A palletizing station of 380 kg stands on levelling feet. This beam carries one front foot well outside the base and slides in for transport. The same piece must fit on the left and on the right.

Distances are from the outer end of the sleeve in which it slides.
- Sleeve: 104 mm square inside and 376 mm long. Four M16 bolts through its front wall clamp the beam.
- Foot: its spindle stands 564 mm outside. It hangs on a bracket with a 10 mm plate, 100 mm square, welded to the beam's end; the plate starts 514 mm outside.
- Inward, the station's middle is 736 mm away, and the opposite beam slides up to it too.
- Load: 1.6 kN upward at the spindle.
- Nobody may pull the beam out of its sleeve by accident.
- Damp hall floor, 0 to 40 °C.
- 300 a year.

The foot's 1.6 kN acts 564 mm from the sleeve, so the beam sees about 900 N m there. Square tube of S235, 100 x 100 x 4, has a section modulus near 45 cm³ and carries that at 20 MPa. It has 4 mm of play in the sleeve for sliding. The clamp bolts press it to the rear, so they take up the play fore and aft only. Up and down, the foot's load tips the beam until it bears on the sleeve's roof at the outer end and on its floor at the inner end, and the spindle rises by 4 x (376 + 564) / 376 = 10 mm. So the foot is first wound down until the beam bears on that roof, and only then are the bolts tightened.

The tube is sawn to 915 mm: 514 outside and 401 inside. It therefore fills the whole sleeve and shows 25 mm beyond its inner end. There, 18 mm from the tube's end, an M8 thread takes a stop screw. The screw's 13 mm head meets the sleeve's end after 0.5 mm, so the beam cannot come out. The thread is repeated in the opposite wall, which lets one piece serve both sides. Two 8 mm holes sit in the front wall, 470 and 572 mm from the inner end. All holes are drilled in one jig.

CAD program (build123d, mm):

```python
"""Outrigger. z runs outward from the tube's inner end, which lies 401 mm inside the sleeve's outer end; +x is the front."""

from functools import cache
from build123d import *

class Sizes:
    """A list of named sizes."""

    def __init__(self, **sizes):
        self.__dict__.update(sizes)


HEAD = {3: 5.5, 4: 7, 5: 8.5, 6: 10, 8: 13, 10: 16, 12: 18}  # ISO 4762
BEAM = Sizes(rear=692, front=1012, half=736, t=4, way=50, arch=(100, 40, 10))  # the station's cross beam, not this one; only half is used here, from the station's middle to the sleeve's outer end
SLEEVE = Sizes(side=110, wall=3, corner=6, length=376)  # 4 of play, and 1.5 at the limits of EN 10219; its seam lies on the clamp bolts' side
OUTRIGGER = Sizes(side=100, wall=4, corner=8, hole=8, holes=(805, 907), inner=335, outer=1250, plate=10, stop=8)
DOWN = (Align.CENTER, Align.CENTER, Align.MAX)


def box_section(wide, high, wall, corner):
    with BuildSketch() as sketch:
        RectangleRounded(wide, high, corner)
        RectangleRounded(wide - 2 * wall, high - 2 * wall, corner - wall, mode=Mode.SUBTRACT)
    return sketch.sketch


def outrigger_holes():
    return [Pos(OUTRIGGER.side / 2, 0, y - OUTRIGGER.inner) * Rot(0, 90, 0) for y in OUTRIGGER.holes]


def outrigger_stops():
    """Tapped above and below, so that it fits either side. The screw's head meets the sleeve's inner end at full extension."""
    o = OUTRIGGER
    along = BEAM.half - SLEEVE.length - HEAD[o.stop] / 2 - 0.5 - o.inner
    return [Pos(0, side * o.side / 2, along) * Rot(-90 * side, 0, 0) for side in (-1, 1)]


@cache
def make_outrigger():
    o = OUTRIGGER
    with BuildPart() as outrigger:
        extrude(box_section(o.side, o.side, o.wall, o.corner), o.outer - o.inner)
        for spots, d in ((outrigger_holes(), o.hole), (outrigger_stops(), o.stop)):
            with Locations(*spots):
                Cylinder(d / 2, o.wall + 1, align=DOWN, mode=Mode.SUBTRACT)
    return outrigger.part


result = make_outrigger()
```
